Each pair of load wheels on a pallet vehicle turns on a fixed pin, and this part keeps the pin from leaving its frame. The pin's end sits in a 35.25 mm bore of a 15 mm frame plate, 2 mm below the plate's inner face, and has an M16 thread on its axis for a hexagon screw 24 mm across flats. The wheels carry 28.7 kN, so when they slip sideways at a friction of 0.45 they pull on the pin with 13 kN. Around the bore there is a flat area of 100 mm diameter, with open space behind it. Floor dust and some cleaning water reach it. The year's need is 80.

A plain disc across the bore will do: the screw pulls the pin toward it, and the 2 mm gap means that the disc bears on the frame plate and not on the pin.

The disc is 70 mm across, which leaves a bearing ring about 17 mm wide round the bore. Between the screw's head and the bore's edge it spans 5.6 mm. With 13 kN spread round a circle of about 30 mm, 8 mm of thickness sees roughly 72 MPa in bending. The screw's preload bends the disc too, so it is held to 20 kN, which adds about 111 MPa. S235 takes both together. The hole is 17.5 mm, the usual clearance for M16.

It is laser-cut from sheet with no further machining. Tumbling takes off the burr that would keep it from lying flat, and zinc plating suits the damp without a thick coat under a clamped face.

CAD program (FreeCAD, mm):

```python
"""Keeper."""

import FreeCAD as App
import Part
from FreeCAD import Vector

CLEAR = {3: 3.4, 4: 4.5, 5: 5.5, 6: 6.6, 8: 9, 10: 11, 12: 13.5, 16: 17.5}  # ISO 273 medium
KEEPER_D = 70
KEEPER_T = 8

keeper = Part.makeCylinder(KEEPER_D / 2, KEEPER_T)
hole = Part.makeCylinder(CLEAR[16] / 2, KEEPER_T + 2, Vector(0, 0, -1))

result = keeper.cut(hole)
Part.show(result)
```
